Between the pressure regulator and the first cartridge of a small water purifier, something must hold the flow to about 0.5 L/min when 1 bar is dropped across it, and at the same time join the regulator's outlet to an elbow. Both have push-in sockets for 6 mm tube, 15 mm deep, with an O-ring, a gripping collet and a release collar at the mouth that must stay within reach. The water is at 5 to 40 °C and 1.5 bar, with a proof pressure of 4.5 bar, and goes on to be deionised, so no metal may dissolve into it; 2,000 a year.

If the restrictor has the shape of a piece of tube, it needs no housing or thread of its own. It is a 34 mm length of ground 6 mm acetal rod: round and smooth enough for the O-rings, and free of metal. It fills both 15 mm sockets and keeps the two release collars 4 mm apart.

A 1 mm hole sets the flow. At 1 bar water leaves it at about 14 m/s, and with a discharge coefficient of about 0.75 that gives 0.785 mm² x 14 m/s x 0.75 = 8.2 mL/s, or 0.5 L/min.

Only the first 6 mm are that narrow. A 1 mm drill would wander over 34 mm, so the rest is bored to 3.6 mm from the other end. That leaves a 1.2 mm wall under the collets. Both ends are tapered to 5 mm over 0.5 mm, so they enter the O-rings without cutting them.

The model, in FreeCAD:

```python
"""Orifice. 1 mm passes 0.5 L/min at the 1 bar that the regulator has to spare."""

import FreeCAD as App
import Part
from FreeCAD import Vector

TUBE = 6
ORIFICE_L, ORIFICE_D, ORIFICE_BORE, ORIFICE_LAND = 34, 1, 3.6, 6


def turned(*profile):
    """A profile of (diameter, z) corners, revolved about z."""
    points = [Vector(d / 2, 0, z) for d, z in profile]
    face = Part.Face(Part.makePolygon(points + points[:1]))
    return face.revolve(Vector(0, 0, 0), Vector(0, 0, 1), 360)


point = ORIFICE_LAND + 0.3 * (ORIFICE_BORE - ORIFICE_D)

result = turned((ORIFICE_D, 0), (TUBE - 1, 0), (TUBE, 0.5), (TUBE, ORIFICE_L - 0.5), (TUBE - 1, ORIFICE_L), (ORIFICE_BORE, ORIFICE_L), (ORIFICE_BORE, point), (ORIFICE_D, ORIFICE_LAND))
Part.show(result)
```
